On a load carrier, two hollow wings flank an open well that holds a hydraulic cylinder. This part is the wing's inner wall and carries part of the load above. One design must serve both sides. Datum: x from the vehicle's centreline, y from the well's end wall, z from the deck.

- End wall: at y = 0, reaching to x = 297 mm.
- Wing's outer wall: inner face at x = 452 mm, ending at y = 542 mm at the top. Its top flange reaches in to x = 425 mm.
- Cover: underside at z = 420.5 mm.
- A valve in the well reaches x = 250 mm.
- Foot plate outside this part: x = 275 to 315 mm, y = 40 to 220 mm, 6.35 mm thick, welded to this part and bolted to the deck.
- Load: 1,225 N downwards.
- Rain and mud; the wing is painted after welding.
- 40 a year.

The wall has to run from the end wall, between valve and foot plate, and then out to the wing's outer wall.

I laser-cut it from 3.04 mm S235 and fold it twice, by 38° each. It runs straight at x = 272 mm for 255 mm, which clears the valve by 22 mm and lays its back against the foot plate. Then it slants outward and ends in a flat tab against the outer wall, for welding.

It is 419 mm high. The cover rests on its upper edge; the lower edge stays 1.5 mm off the deck, and the foot plate takes the load. Even without the folds, the straight part buckles only at π² × 210,000 × 597 / 419² = 7 kN, against 1.2 kN.

A notch 10 mm deep clears the wing's top flange. The same notch is cut at the bottom, so the part, turned over, fits the other side.

The model, in FreeCAD:

```python
"""Wing liner. x runs from the vehicle's centreline; the well's end wall is at y = -1045, and z = 0 is at half the part's height, 211 above the deck."""

import FreeCAD as App
import Part
from FreeCAD import Vector
from math import sin, tan

SKIN = 3.04
SKIN_R = 3.5
EDGE_BREAK = 0.3
DECK_X = 455
ROOF_Z = 1305
BAY_Y = -1045
WING_TOP = -503
WELL_X = 272
WELL_Y = -790
WELL_Z = 886
Z = Vector(0, 0, 1)


def outline(points, z):
    """A face at height z through corners (x, y) or (x, y, radius)."""
    corners = []
    for k, p in enumerate(points):
        here = Vector(p[0], p[1], z)
        if len(p) == 2:
            corners.append((here, None, here))
            continue
        before, after = points[k - 1], points[(k + 1) % len(points)]
        back = (Vector(before[0], before[1], z) - here).normalize()
        on = (Vector(after[0], after[1], z) - here).normalize()
        half = back.getAngle(on) / 2
        middle = here + (back + on).normalize() * (p[2] / sin(half) - p[2])
        corners.append((here + back * (p[2] / tan(half)), middle, here + on * (p[2] / tan(half))))
    edges = []
    for (start, middle, end), following in zip(corners, corners[1:] + corners[:1]):
        if middle is not None:
            edges.append(Part.Arc(start, middle, end).toShape())
        edges.append(Part.LineSegment(end, following[0]).toShape())
    return Part.Face(Part.Wire(edges))


def strip(points, t, r):
    """The section of a folded sheet whose metal lies to the left of the line through points."""
    ways = [(Vector(*b, 0) - Vector(*a, 0)).normalize() for a, b in zip(points, points[1:])]
    right, left = [], []
    for p, a, b in zip(points, ways[:1] + ways, ways + ways[-1:]):
        q = Vector(*p, 0) + Z.cross(a + b) * (t / (1 + a.dot(b)))
        turn = a.cross(b).z
        radii = ((), ()) if abs(turn) < 1e-9 else ((r + t,), (r,)) if turn > 0 else ((r,), (r + t,))
        right.append((*p, *radii[0]))
        left.append((q.x, q.y, *radii[1]))
    return right + left[::-1]


def is_rim(edge):
    """True for the rims of the sheet's two faces, not for edges across its thickness or along its bends."""
    if edge.BoundBox.ZLength > 20:
        return any(abs(edge.CenterOfMass.y - y) < 1e-3 for y in (WELL_LINE[0][1], WELL_LINE[-1][1]))
    return abs(edge.Length - SKIN) > 1e-3


WELL_LINE = [(DECK_X - 2 * SKIN, WING_TOP - 20), (DECK_X - 2 * SKIN, WING_TOP - 60), (WELL_X, WELL_Y), (WELL_X, BAY_Y)]

half, a, b = (ROOF_Z - WELL_Z) / 2, Vector(*WELL_LINE[1], 0), Vector(*WELL_LINE[2], 0)
liner = outline(strip(WELL_LINE, SKIN, SKIN_R), -half).extrude(Z * (2 * half))
along = App.Placement(a, App.Rotation(Vector(1, 0, 0), b - a))
for z in (-half, half - 10):  # notches for the wing's flanges
    notch = Part.makeBox(120, 120, 10, Vector(-70, -60, z))
    liner = liner.cut(notch.transformed(along.toMatrix()))
liner = liner.makeChamfer(EDGE_BREAK, [e for e in liner.Edges if is_rim(e)])

result = liner
Part.show(result)
```
